A wire feeder rides on a 42 mm tubular boom above a welding robot's arm. Two arms like this one reach in from posts at the side and carry the boom.

Take the boom's centreline as zero, and measure sideways toward the post. The post is a 30 mm square steel bar standing from 135 to 165 mm; its top lies 60 mm below the boom's centreline. The boom lies in a pipe clamp whose foot is 85 mm long and 30 mm below that centreline, with M10 screws at −30 and +30 mm. The foot of a hose support is held by one M10 screw at 110 mm.

The more heavily loaded arm carries about 700 N at the clamp, and movement can double that. It works in weld spatter. Each robot has two, so 1,600 a year.

Between the post's top and the clamp's foot there are exactly 30 mm, so a 30 mm square bar fills the height with no packing. S235 is cheap and welds to the post without preheating. The piece is sawn from stock, only the holes are machined, and one edge is ground.

It runs from −50 to 165 mm, 215 mm in all. One end supports the whole clamp foot, which ends at −42.5 mm; the other is flush with the post and gives a full 30 mm of weld. The load pulls that end up off the post, and a square lower edge would leave no groove for the weld. So that edge has a 6 mm chamfer, ground at 45 degrees: the weld carries 700 N × 135 mm/27 mm = 3,500 N on 180 mm², which is 19 MPa, or 39 MPa with movement.

The three M10 threads go right through, so the long clamp screws need no exact length and water drains out. The weakest place is the hole at 110 mm, where 20 mm of width remain: 700 N × 110 mm/3,000 mm³ = 26 MPa, or 52 MPa with movement. Both arms get the hose hole, so there is only one piece to make and stock.

The model, in CadQuery:

```python
"""Cross bar. Z runs from the boom's centreline toward the post; Y runs up from the post's top, 60 mm below that line."""

import cadquery as cq

BAR = 30
CROSS_SPAN = (-50, 165)
PIPE_BOLTS = [(-30, 0), (30, 0)]
HOSE_CLAMP_BOLT = 140
WELD_GROOVE = 6  # chamfer under the end that is welded to the post

cross_bar_threads = [(0, z) for z in (*[x for x, _ in PIPE_BOLTS], HOSE_CLAMP_BOLT - 30)]

part = (
    cq.Workplane("XY", origin=(0, BAR / 2, CROSS_SPAN[0]))
    .rect(BAR, BAR)
    .extrude(CROSS_SPAN[1] - CROSS_SPAN[0])
    .faces(">Z")
    .edges("<Y")
    .chamfer(WELD_GROOVE)
    .copyWorkplane(cq.Workplane("XZ"))
    .pushPoints(cross_bar_threads)
    .hole(10)
)

result = part
```
